- 200 a year: a ring that clamps a pair of thrust bearings into the end plate of a lead-screw stage.
- Datum: screw axis and the upper bearing's end face.
- Bearing: outer ring 13 mm across, with a seal recess 11 mm across that must not be touched. The inner ring turns.
- End plate: an M14 x 0.5 thread round the axis. The plate's inner face is 2.7 mm above the datum.
- The lead screw's shoulder, 7 mm across, stands on the inner ring. Its 9.53 mm thread begins 1 mm higher.
- Thrust: 380 N either way in a crash; the outer rings must stay clamped.
- Tightened to 2 N m before the lead screw goes in, with an ordinary tool.
- A moving nut carrier comes down to 4 mm above the plate.

The ring must press squarely on a narrow band, so its clamping face and thread are turned in one chucking. The material is stainless 303, tumbled and passivated.

A 0.5 mm chamfer brings the face down to 13 mm, the size of the outer ring. The 10.5 mm bore leaves about 0.5 mm round the screw's thread. Contact is then on the outer ring's band outside the 11 mm seal recess.

At 2 N m the thread pulls about 2 / (0.2 × 0.014) = 710 N, well above the 380 N crash load. Some 2.2 mm of thread is engaged, over four turns.

The ring is 3.5 mm thick and stands 0.8 mm out of the plate, far below the nut carrier. A slot across the top, 2 mm wide and 0.8 mm deep, takes a flat driver while the bore is still empty.

The part in CadQuery (millimetres):

```python
"""Bearing retainer. M14 x 0.5. The face at z = 0 bears on the upper outer ring; the slot takes a flat driver before the screw is in."""

import cadquery as cq

EDGE = 0.5  # chamfer round the clamping face
ABUTMENT_D = 10.5
RETAINER_D, RETAINER_T = 14, 3.5  # a threaded ring on the outer rings
RETAINER_SLOT_W, RETAINER_SLOT_DEPTH = 2, 0.8

retainer = (
    cq.Workplane("XY")
    .circle(RETAINER_D / 2)
    .extrude(RETAINER_T)
    .faces("<Z")
    .edges()
    .chamfer(EDGE)
    .faces(">Z")
    .workplane()
    .hole(ABUTMENT_D)
    .faces(">Z")
    .workplane()
    .rect(2 * RETAINER_D, RETAINER_SLOT_W)
    .cutBlind(-RETAINER_SLOT_DEPTH)
)

result = retainer
```
